Design the hooked jaw of a three-jaw puller. Measure from its pivot, a 12 mm sleeve 30 mm out from the screw's axis.

It hangs in a slot 11.2 mm wide, between cheeks that reach 17.5 mm above and below the pivot. Beside its eye sits a disc spring of 12.2 mm bore, which is flat at 0.7 mm, free at 1.6 mm and should work at about 1.2 mm. The hub's wall is 15 mm inward of the pivot, from 12.5 mm below it to 17.5 mm above, and should stop the outward swing.

The jaw must get behind parts 40 to 120 mm across, centred on the screw, whose back face is up to 120 mm below the pivot. It has to pass their rims and slip into narrow gaps. It pulls 8.33 kN, thousands of times, in oily hands and drawers. We'll make 30,000 a year and can pay for tooling.

Because the jaw must bow round the part, the pull bends it and puts its inner edge in tension. Forging lets me place metal there: a 9 mm web with a flange along the inner edge, 12 mm wide at the top and 20 mm at the toe. The flange starts 33 mm below the pivot, so it stays under the cheeks at full swing.

The toe's face is 140 mm down. Its tip is 3.5 mm thick for narrow gaps, and the web backs it up. The hook's throat, where the tension is highest, has a 5.5 mm radius.

The head's rounded corner meets the hub at 28 degrees, with the tip then about 61 mm outward of the pivot, well past a 120 mm part.

The steel is 42CrMo4 at about 44 HRC, chrome plated against rust. Plating leaves hydrogen in steel this hard, and a jaw could then snap under load, so the jaws are baked at about 200 °C for at least 16 hours, starting within three hours of plating. That is well below the heat they are tempered at, so they keep their hardness. Sides have 7 degrees of draft. The eye is milled to 10 mm, which leaves the spring its 1.2 mm, and drilled 12.2 mm. The gripping edge is milled too.

The model, in FreeCAD:

```python
"""Jaw, lying flat with its pivot at the origin: x outward, y up."""

import math

import FreeCAD as App
import Part
from FreeCAD import Vector

SLEEVE_D = 12
SLEEVE_HOLE = SLEEVE_D + 0.2  # in the jaw's eye
DRAFT = 7
WEB_T, WEB_ROUND = 9, 2
EYE_D, EYE_T, EYE_STOCK = 18, 10, 1  # faced boss between a cheek and the disc spring
HEAD_IN, HEAD_UP, LUG_R = 11, 15, 5  # head, whose upper corner stops on the hub
FLANGE_TOP, FLANGE_W, FLANGE_ROUND, ROOT_R, INNER_R = -33, 12, 1.5, 2, 200
TOE_X, TOE_Y, TOE_W, TOE_T, TOE_R, TOE_STOCK = -5, -140, 20, 3.5, 7, 1.5
LAND_TOP, THROAT, THROAT_R = (8.2, FLANGE_TOP), (13.4, TOE_Y), 5.5  # the flash line is dressed to a land that widens to the toe
WEB = [((-HEAD_IN, HEAD_UP), LUG_R, 0), ((7, HEAD_UP), 12, 178), ((27, TOE_Y - 6), 16, 18), ((TOE_X + 1, TOE_Y), 3, 0),
       ((17, TOE_Y), 0, -175), ((4.5, -24), 30, 0), ((-HEAD_IN, -7), 12, 0)]
FLANGE = [((8.5, FLANGE_TOP), 3.5, 0), ((16.5, FLANGE_TOP), 3.5, 200), ((19, TOE_Y - 9), 10, 0), ((TOE_X, TOE_Y - TOE_T), 0, 0),
          ((TOE_X, TOE_Y + TOE_STOCK), 0, 0), ((13, TOE_Y + TOE_STOCK), 5, -INNER_R)]
GRIP = [(LAND_TOP, 0, INNER_R), (THROAT, THROAT_R, 0), ((2 * TOE_X, TOE_Y), 0, 0)]


def side_at(start, end, bow, point):
    """The inward normal of a clockwise outline's side, and the depth of a point inside it."""
    run = end - start
    inward = -1j * run / abs(run)
    if not bow:
        return inward, ((point - start) * inward.conjugate()).real
    centre = (start + end) / 2 + inward * math.copysign(math.sqrt(bow**2 - abs(run) ** 2 / 4), bow)
    reach = math.copysign(abs(centre - point), bow)
    return (centre - point) / reach, bow - reach


def corner_at(rows, i, depth):
    """The point at a depth inside both sides of a corner, their inward normals there, and the turn between them."""
    points = [complex(*corner) for corner, _, _ in rows]
    point = points[i]
    for _ in range(8):  # Newton steps to the corner of the two moved sides
        n1, d1 = side_at(points[i - 1], points[i], rows[i - 1][2], point)
        n2, d2 = side_at(points[i], points[(i + 1) % len(points)], rows[i][2], point)
        turn = (n1.conjugate() * n2).imag  # negative at an outer corner
        point += 1j * ((depth - d2) * n1 - (depth - d1) * n2) / turn
    return point, n1, n2, turn


def edge_through(curve, *points):
    """An edge on the parting plane, through points given as complex numbers."""
    return curve(*[Vector(p.real, p.imag, 0) for p in points]).toShape()


def outline(rows):
    """A wire of lines and arcs, with rounded corners."""
    bends = []  # start, middle and end of each rounded corner
    for i, (_, radius, _) in enumerate(rows):
        turn = corner_at(rows, i, 0)[3]
        depth = -math.copysign(radius, turn)
        centre, n1, n2, _ = corner_at(rows, i, depth)
        bends.append([centre - depth * n / abs(n) for n in (n1, n1 + n2, n2)])
    edges = []
    for (_, radius, bow), bend, following in zip(rows, bends, bends[1:] + bends[:1]):
        if radius:
            edges.append(edge_through(Part.Arc, *bend))
        start, end = bend[2], following[0]
        if bow:
            run = end - start
            rise = bow - math.copysign(math.sqrt(bow**2 - abs(run) ** 2 / 4), bow)
            middle = (start + end) / 2 + 1j * run / abs(run) * rise
            edges.append(edge_through(Part.Arc, start, middle, end))
        else:
            edges.append(edge_through(Part.LineSegment, start, end))
    return Part.Wire(edges)


def inset(rows, depth):
    """A clockwise outline moved inwards, its arcs and rounded corners staying concentric."""
    moved = []
    for i, (_, radius, bow) in enumerate(rows):
        point, _, _, turn = corner_at(rows, i, depth)
        moved.append((
            (point.real, point.imag),
            radius + math.copysign(depth, turn) if radius else 0,
            bow - depth if bow else 0,
        ))
    return moved


def drafted(rows, height):
    """An outline raised from the parting plane, with forging draft."""
    top = outline(inset(rows, height * math.tan(math.radians(DRAFT))))
    top.translate(Vector(0, 0, height))
    return Part.makeLoft([outline(rows), top], True, True)


def top_edges(shape):
    """The edges of the highest face."""
    return max(shape.Faces, key=lambda f: f.CenterOfMass.z).Edges


def jaw_forging():
    """The jaw as it leaves the dies, with stock on the eye and the toe."""
    flare = Part.makeBox(400, 400, TOE_W, Vector(-200, -200, 0))
    flare.Placement = App.Placement(
        Vector(0, TOE_Y, TOE_W / 2),
        App.Rotation(Vector(0, 0, 1), Vector(0, (TOE_W - FLANGE_W) / 2, FLANGE_TOP - TOE_Y).negative()
                     if FLANGE_TOP < TOE_Y else Vector(0, (TOE_W - FLANGE_W) / 2, FLANGE_TOP - TOE_Y)),
    )
    flange = drafted(FLANGE, TOE_W / 2 + 1).cut(flare)
    flange = flange.makeFillet(TOE_R, [min(top_edges(flange), key=lambda e: e.CenterOfMass.x)])
    flange = flange.makeFillet(FLANGE_ROUND, [max(top_edges(flange), key=lambda e: e.CenterOfMass.y)])

    def at_root(edge):
        """Whether an edge is where the flange rises from the flat of the web."""
        if abs(edge.CenterOfMass.z - WEB_T / 2) >= 1e-4:
            return False
        middle = Part.Vertex(edge.discretize(3)[1])
        return flange.distToShape(middle)[0] < 1e-3

    boss = (EYE_T - WEB_T) / 2 + EYE_STOCK
    web = drafted(WEB, WEB_T / 2)
    web = web.makeFillet(WEB_ROUND, top_edges(web))
    half = web.fuse(flange).removeSplitter()
    half = half.makeFillet(ROOT_R, [e for e in half.Edges if at_root(e)])
    half = half.fuse(Part.makeCone(EYE_D / 2, EYE_D / 2 - boss, boss, Vector(0, 0, WEB_T / 2)))
    return half.fuse(half.mirror(Vector(0, 0, 0), Vector(0, 0, 1)))


grip = Part.Face(outline(GRIP)).translated(Vector(0, 0, -TOE_W)).extrude(Vector(0, 0, 2 * TOE_W))
facing = Part.makeCylinder(EYE_D, 2 * EYE_STOCK, Vector(0, 0, EYE_T / 2))
eye = Part.makeCylinder(SLEEVE_HOLE / 2, 2 * EYE_T, Vector(0, 0, -EYE_T))

# 42CrMo4 at about 44 HRC, chrome plated, then baked at about 200 °C for at least 16 hours, starting within 3 hours of plating
jaw = jaw_forging().cut(grip).cut(facing).cut(facing.mirror(Vector(0, 0, 0), Vector(0, 0, 1))).cut(eye)

result = jaw
Part.show(result)
```
